A link beside a toy robot finger ties the palm to the finger's middle segment, so that the middle joint bends with the knuckle. 300 a year.

Datum: X forward from the knuckle's axis, Y outward from the finger's middle, Z up from its underside, finger straight.
- Rear pivot: 2 mm pin at (X 5.3, Z 7.8), in a palm slot from Y 5.2 to Y 7.4.
- Front pivot: 2 mm pin at (25.5, 2.2), between faces at Y 6.3 and Y 8.3.
- Between them it passes a cheek whose outer face is at Y 6.3, from about X 9 to X 17.
- It swings 86° down about the rear pivot. Near the end of that swing it crosses a boss on the palm at (0, 4.9). The boss stands out to Y 6.0, with a radius of 2.0 mm at its top and 2.8 mm at Y 5.2.
- Load along the line of the pivots: up to 22 N in normal use, 66 N if the finger's root jams in a hard tug.

The two slots are not in line, so the link steps outward by about 1 mm just in front of its rear eye. It is 1.8 mm thick at the rear and 1.6 mm at the front, with 0.2 mm beside each eye.

From the side it is bent: it drops from the high rear pivot to a straight lower edge at Z 0. That edge is what it stands on when printed, so the long arm has its layers along the load. It is solid PLA, printed with a brim because it is so thin.

The arm is 3.6 mm high. At the knee its middle lies 3.1 mm off the line of load, so 22 N bends it by 22 × 3.1 / 3.46 = 20 MPa, plus 4 MPa direct. The step adds some sideways bending, and PLA's 45 MPa leaves room for it. At 66 N the link would see over 70 MPa and may break. I accept that risk, since it takes a jammed finger and a hard tug together.

Round the rear eye the inner face is cut back to Y 6.2, beyond a small hub, so that it passes over the palm's boss. Both holes are drilled 2.05 mm.

The part in CadQuery (millimetres):

```python
"""Left side link. The side link on the thumb side of a finger."""

import math
import cadquery as cq

SIDE_GAP = 0.2  # between the relieved inner face and the top of the palm's boss
EYE_LEAD = 0.2  # lead-in chamfer; a thin eye has it at both mouths
RUN_HOLE = 2.05  # drilled; every pin slides in by hand, and lies captive between two closed ends
LINK_REAR, LINK_FRONT = (5.3, 7.8), (25.5, 2.2)  # side link: palm to middle segment
TOP = 10
LINK_REAR_Y, LINK_FRONT_Y = (5.4, 7.2), (6.5, 8.1)
LINK_JOG = ((7, 8.9), (7.6, 8.8))  # start and end, on the inner and on the outer face
LINK_HUB_R = 2.8  # beyond it the inner face is relieved, to pass over the knuckle's boss
LINK_HEEL, LINK_KNEE, LINK_EYE_R = 8.6, 15.3, 2.3
LINK_H = 3.6
PALM_H = 14.3
LUG_BOSS_Y = 6


def side(y):
    """The plane of a side view (X, Z) at y."""
    return cq.Workplane("XZ", origin=(0, y, 0))


def outline(plane, *corners):
    """A closed outline, counter-clockwise from a point (u, v) through points and round circles (u, v, r); a negative r is a hollow."""
    spots = [(c[0], c[1], c[2] if len(c) > 2 else 0) for c in corners]
    ahead = spots[1:] + spots[:1]
    normals = [
        math.atan2(v1 - v0, u1 - u0) - math.acos((r - s) / math.hypot(u1 - u0, v1 - v0))
        for (u0, v0, r), (u1, v1, s) in zip(spots, ahead)
    ]

    sketch = plane.moveTo(*corners[0])
    for (u, v, r), before, n in zip(spots[1:], normals, normals[1:]):

        def rim(angle):
            return (u + r * math.cos(angle), v + r * math.sin(angle))

        sketch = sketch.lineTo(*rim(before))
        if r:
            sweep_by = math.copysign((n - before if r > 0 else before - n) % math.tau, r)
            sketch = sketch.threePointArc(rim(before + sweep_by / 2), rim(n))
    return sketch.close()


def through(at, y0, y1, d, lead):
    """A pivot hole along Y with a lead-in at both mouths."""
    r, depth = d / 2, y1 - y0
    return (
        cq.Workplane("YZ", origin=(at[0], y0, at[1]))
        .polyline([(0, 0), (depth, 0), (depth, r + lead), (depth - lead, r), (lead, r), (0, r + lead)])
        .close()
        .revolve(360, (0, 0, 0), (1, 0, 0))
    )


(near, far), (inner, outer) = zip(LINK_REAR_Y, LINK_FRONT_Y), LINK_JOG
relief = LUG_BOSS_Y + SIDE_GAP - near[0]

profile = outline(
    side(near[0]),
    (LINK_HEEL, 0),
    (*LINK_FRONT, LINK_FRONT[1]),
    (LINK_FRONT[0] - 3, LINK_H + 1.2, -1.2),
    (LINK_KNEE, LINK_H),
    (*LINK_REAR, LINK_EYE_R),
).extrude(-(far[1] - near[0]))

plan = (
    cq.Workplane("XY")
    .polyline([
        (0, near[0]), (inner[0], near[0]), (inner[1], near[1]), (30, near[1]),
        (30, far[1]), (outer[1], far[1]), (outer[0], far[0]), (0, far[0]),
    ])
    .close()
    .extrude(PALM_H)
)

hub = (
    cq.Workplane("YZ", origin=(LINK_REAR[0], near[0], LINK_REAR[1]))
    .polyline([(0, LINK_HUB_R), (relief, LINK_HUB_R + relief), (relief, TOP), (0, TOP)])
    .close()
    .revolve(360, (0, 0, 0), (1, 0, 0))
)

result = (
    profile.intersect(plan)
    .cut(hub)
    .cut(through(LINK_REAR, *LINK_REAR_Y, RUN_HOLE, EYE_LEAD))
    .cut(through(LINK_FRONT, *LINK_FRONT_Y, RUN_HOLE, EYE_LEAD))
)
```
